Datum: screw axis and the base's end face, seen from the drive side.
- Holds the thrust bearings of a ball screw at the end of a slide's base and carries a belt housing.
- Bearings: two, Ø28 x 8 each, starting 3.5 out; thrust 2,100 N either way.
- Bearing retainer: Ø45, spigot Ø27.9 x 1.8 high, four M4 on a 37 circle at 0°, 90°, 180° and 270°.
- Belt housing: seats 12.5 out, centred by a Ø46 bore 8 deep; M5 at ±22, ±20; Ø4 pin 44 left, 8 above.
- Base: M5 at ±43, 7.5 below, and ±37, 24.5 below; Ø4 pins at ±31, 3.5 below.
- Buffers on the base side: M5 studs at ±13.5, 14 below, 3 kN each.
- Bellows: M3 from outside at ±36.5, 25.5 above.
- Two thin leads pass 34 left, 14 below.
- The machine's surface lies 31 below and stays clear.
- Yearly need: 200.

The bearing seat sets the screw's line and the boss round it sets the housing's, so both are cut in one set-up with the pin holes. Milled 6061-T6 suits that.

The plate is 12.5 thick, but two bearings need 16 mm of seat. A boss 8 high carries the bore outward, and its outside, 0.04 under 46, centres the housing. The bore is 17 deep, so the retainer's spigot enters it and presses on the rings, not on the boss.

Thrust towards the base lands on a 3.5 mm lip: 2,100 / (π x 28 x 3.5) = 7 MPa in shear. Thrust the other way goes through the retainer to four M4, 525 N each. Their holes keep 2.5 mm of metal to the bore and to the boss's edge.

The base screws' heads are sunk, so the housing can lie flat. One base pin sits in a slot, which forgives spacing errors. The plate ends 0.5 above the machine's surface.

CAD program (CadQuery, mm):

```python
"""Drive plate. Drawn from the screw's axis and the base's end face: x to the right, y up, z outward.

Places marked "y, z" are the slide's: y across, z up from the machine's surface.
"""

import math
import cadquery as cq

WIDTH = 100
AXIS_Z = 31  # height of the ball screw
LEAD_IN = 0.5
PITCH = {3: 0.5, 4: 0.7, 5: 0.8}  # coarse threads
CLEAR = {3: 3.4, 4: 4.5, 5: 5.5}
COUNTERBORE = {3: (6, 3.3), 5: (10, 5.3)}  # diameter, depth
PILOT_PAST = 3  # a blind hole is drilled so much deeper than its thread
VOID_Y = 34
VOID_Z = 17
WALL_SCREW = (43, 23.5)  # y, z in both ends
FLOOR_SCREW = (37, 6.5)  # y, z in the drive end
DOWEL = (31, 27.5)  # y, z
DOWEL_D = 4
DOWEL_PRESS = 0.02
DOWEL_SLOT_L = 5  # one dowel of each plate lies in a slot
FIXED_BEARING = (12, 17.1, 28, 8)  # bore, over the inner ring, outside, width: 7001
PLATE_T, PLATE_H = 12.5, 62
PLATE_LOW = 0.5  # the plates end above the base's underside, which alone bears on the machine
NOTCH_W, NOTCH_DEEP = 7, 6.5
BOSS_D, BOSS_H, PILOT_PLAY = 46, 8, 0.04
LIP_T, LIP_D = 3.5, 23  # behind the fixed bearings
RETAINER_PCD = 37
RETAINER_THREAD = 8.5
STOP_AT = (13.5, -14)  # from the screw's axis
STOP_SEAT_THREAD = 8.5
PLATE_FRAME_SCREW = (36.5, 56.5)  # y, z
HOUSING_SCREW = (22, 20)  # from the screw's axis
HOUSING_DOWEL = (-44, 8)
LEAD_VOID = (-VOID_Y, VOID_Z - AXIS_Z)


def pair(y, z, datum=0):
    """A place and its mirror image in the middle plane, with z counted from datum."""
    return [(-y, z - datum), (y, z - datum)]


def on_circle(d, angles, centre=(0, 0)):
    return [(centre[0] + d / 2 * math.cos(math.radians(a)), centre[1] + d / 2 * math.sin(math.radians(a))) for a in angles]


WALL_SCREWS, FLOOR_SCREWS, DOWELS = (pair(*p, AXIS_Z) for p in (WALL_SCREW, FLOOR_SCREW, DOWEL))
PLATE_FRAME_SCREWS = pair(*PLATE_FRAME_SCREW, AXIS_Z)
STOPS = pair(*STOP_AT)
RETAINER_SCREWS = on_circle(RETAINER_PCD, (0, 90, 180, 270))


def tap(body, places, size, deep):
    """A blind tapped hole on its deeper pilot."""
    return (
        body.pushPoints(places).hole(size, deep)
        .pushPoints(places).hole(size - PITCH[size], deep + PILOT_PAST)
    )


def end_plate(sunk_screws):
    """What both end plates share; z = 0 lies on the base."""
    dowel_y = DOWELS[0][1]
    notch_l = 2 * (PLATE_H - PLATE_FRAME_SCREW[1]) + NOTCH_W
    return (
        cq.Workplane("XY")
        .center(0, (PLATE_LOW + PLATE_H) / 2 - AXIS_Z)
        .box(WIDTH, PLATE_H - PLATE_LOW, PLATE_T, centered=(True, True, False))
        .faces(">Z").workplane(origin=(0, 0, 0))
        .pushPoints(DOWELS[:1]).circle(DOWEL_D / 2)
        .pushPoints(DOWELS[1:]).slot2D(DOWEL_SLOT_L, DOWEL_D)
        .cutThruAll()
        .faces("<Z")
        .edges(cq.selectors.BoxSelector((-VOID_Y, dowel_y - DOWEL_D, -1), (VOID_Y, dowel_y + DOWEL_D, 1)))
        .chamfer(LEAD_IN)
        # notches for the heads of the bellows' screws
        .faces(">Z").workplane(origin=(0, 0, 0))
        .pushPoints([(x, PLATE_H - AXIS_Z) for x, y in PLATE_FRAME_SCREWS])
        .slot2D(notch_l, NOTCH_W, 90)
        .cutBlind(-NOTCH_DEEP)
        .pushPoints(PLATE_FRAME_SCREWS).hole(CLEAR[3])
        .pushPoints(sunk_screws).cboreHole(CLEAR[5], *COUNTERBORE[5])
    )


top = PLATE_T + BOSS_H
plate = (
    end_plate(WALL_SCREWS + FLOOR_SCREWS)
    .faces(">Z").workplane(origin=(0, 0, 0))
    .rarray(2 * HOUSING_SCREW[0], 2 * HOUSING_SCREW[1], 2, 2).hole(5)
    .pushPoints([HOUSING_DOWEL]).hole(DOWEL_D - DOWEL_PRESS)
    .pushPoints([LEAD_VOID]).hole(CLEAR[5])
    .pushPoints([(0, 0)]).circle((BOSS_D - PILOT_PLAY) / 2).extrude(BOSS_H)  # centres the belt housing
    .faces(">Z").workplane(origin=(0, 0, 0))
    .pushPoints([(0, 0)]).hole(FIXED_BEARING[2], top - LIP_T)
    .pushPoints([(0, 0)]).hole(LIP_D)
    .faces(">Z").edges().chamfer(LEAD_IN)
)
plate = tap(plate.faces(">Z").workplane(origin=(0, 0, 0)), RETAINER_SCREWS, 4, RETAINER_THREAD)
plate = tap(plate.copyWorkplane(cq.Workplane("back")), STOPS, 5, STOP_SEAT_THREAD)

result = plate
```
